This shaft carries the rotor and propeller of an electric aircraft motor at up to 14,300 rpm, with 40 N of lift pulling it upwards. All heights are from the motor's foot: it slides through two bearings of 5 mm bore, at 2.5 to 7.5 mm and 21 to 26 mm, and is held below by an M3 end screw with a 6 mm shim. A spring washer of 5.1 mm bore, 0.2 mm high when working, lies on the upper bearing and needs a face to push on. The rotor's bell, with a 5.5 mm bore and a 0.3 mm lead-in at its lower end, sits at 28.8 to 35 mm; above it a propeller and an M5 nut reach 50.1 mm. Friction under the propeller transmits 0.64 N m at a mean radius of 5 mm, so the nut must pull hard; 40,000 a year, outdoors.

The nut's pull sets the shape. With a friction of 0.2, the propeller needs 0.64/(0.2 x 0.005) = 640 N. That must not reach the bearings or rest on a press fit, so a 6.8 mm collar stands under the bell and takes it on the 7.1 mm² outside the bore's lead-in, at 90 MPa. The collar's lower face, at 26.2 mm, also gives the spring washer its seat.

I turn it from tempered 420 stainless bar, which resists weather and takes a ground finish. Journal and bell seat are ground in one holding, so the rotor runs true. The journal is 4.994 mm, which slides in the bearings, so the rotor lifts out once the end screw is off. The bell's seat is 5.512 mm, a light press of 0.012 mm.

Above it the shaft drops to 5 mm for the M5 thread and ends at 51 mm, just past the nut. The lower end is drilled 9 mm deep and tapped M3 for 6.5 mm; the 1 mm wall left there carries the lift at about 3 MPa.

CAD program (build123d, mm):

```python
"""Motor shaft."""

import math
from build123d import *

M3 = 3
M3_TAP_DRILL = 2.5
MOTOR_H = 51
TUBE_TOP = 26
BEARING_BORE = 5
BEARING_W = 5
BEARING_Z = (2.5, TUBE_TOP - BEARING_W)
LEAD_IN = 0.3
JOURNAL_PLAY = 0.006  # g5: the rotor slides out of its bearings when the end screw is off
BELL_TOP = 31
BELL_WEB = 2.2
SEAT_Z = 35
SHAFT_D = 5
SHAFT_SEAT_D, SHAFT_COLLAR_D = 5.5, 6.8
SHAFT_PRESS = 0.012  # light, with retaining compound; the propeller's nut clamps the bell on the collar
SHAFT_TAPPED, SHAFT_DRILLED = 6.5, 9
WAVE_H = 0.2
SHAFT_CENTRE_D, SHAFT_CHAMFER = 2, 0.6
COLLAR_Z = TUBE_TOP + WAVE_H
UP = (Align.CENTER, Align.CENTER, Align.MIN)


def section(points):
    """Half a section (radius, height) to revolve about z."""
    with BuildSketch(Plane.XZ, mode=Mode.PRIVATE) as sketch:
        with BuildLine():
            Polyline(points, close=True)
        make_face()
    return sketch.sketch


journal, collar, seat, c = (BEARING_BORE - JOURNAL_PLAY) / 2, SHAFT_COLLAR_D / 2, (SHAFT_SEAT_D + SHAFT_PRESS) / 2, LEAD_IN
end, web, stud = BEARING_Z[0], BELL_TOP - BELL_WEB, SHAFT_D / 2
with BuildPart() as shaft:
    revolve(section([(0, end), (journal - c, end), (journal, end + c), (journal, COLLAR_Z), (collar, COLLAR_Z), (collar, web), (seat, web),
                     (seat, SEAT_Z - 1), (stud, SEAT_Z - 0.5), (stud, MOTOR_H - SHAFT_CHAMFER), (stud - SHAFT_CHAMFER, MOTOR_H), (SHAFT_CENTRE_D / 2, MOTOR_H),
                     (0, MOTOR_H - SHAFT_CENTRE_D / 2 * math.sqrt(3))]), Axis.Z)
    with Locations((0, 0, end)):
        Cylinder(M3 / 2, SHAFT_TAPPED, align=UP, mode=Mode.SUBTRACT)
        Cylinder(M3_TAP_DRILL / 2, SHAFT_DRILLED, align=UP, mode=Mode.SUBTRACT)

result = shaft.part
```
